One side of a control cabinet has no devices on it and simply needs closing. The opening is 610 mm wide and 367.2 mm high, framed by stainless box tube with 1.2 mm walls and 2.4 mm outer corner radii. The closure lies 3 mm back from the tubes' outer faces, so that it meets flat wall beyond those radii.

Behind it are mains wiring and air valves. It must keep out fingers, peat dust and drips running down the side, and it never has to open, because service is from the back and front. It carries nothing but an occasional knee or hand. The cabinet is wiped down, not hosed. We need 200 a year.

Since this side never opens, a plain sheet welded into the frame and sealed round its edge is enough; a removable cover would add screws and a gap for dust. I take 304, like the tubes, so that it welds to them and can be passivated with them.

The thickness is 0.8 mm. The sheet carries no load, and its welded edges hold it against a knee, though a hard knock will dent it. Thinner sheet would be harder to weld to a 1.2 mm wall without burning through.

It is laser-cut to the full 610 × 367.2 mm with no allowance, so the seam is tight for short stitch welds. A frame that has pulled in during welding will need the sheet's edge dressed. The stitches alone don't keep out water or fine dust: drips gather on the 3 mm ledge under the sheet and creep in between the welds. So after passivating, the whole seam is closed from outside with an unbroken bead of neutral-cure silicone, about 2 m of it, laid on clean, dry steel. Along the bottom the bead is smoothed to a slope over the ledge, so that drips run off. It is left to cure for a day before the cabinet is wiped down. There are no holes and no folds.

The model, in CadQuery:

```python
"""Right sheet, drawn flat: x runs from the cabinet's middle toward its back, y is the height above the floor, and the outer face is at z = DECK."""

import cadquery as cq

HALF = 335  # middle of the cabinet to its front and back faces
CAB_BOTTOM = 112
CAB_TOP = 600
TUBE_FACE = 60
TUBE_DEEP = 30
OPEN_Y = HALF - TUBE_DEEP
DECK = 0.8
FRAME_TOP = CAB_TOP - DECK
OPEN_Z0, OPEN_Z1 = CAB_BOTTOM + TUBE_FACE, FRAME_TOP - TUBE_FACE
OPEN_Z, OPEN_HIGH = (OPEN_Z0 + OPEN_Z1) / 2, OPEN_Z1 - OPEN_Z0

# Stitch-welded into the frame; after passivating, a silicone bead closes the whole seam from outside
sheet = (
    cq.Workplane("XY")
    .center(0, OPEN_Z)
    .rect(2 * OPEN_Y, OPEN_HIGH)
    .extrude(DECK)
)

result = sheet
```
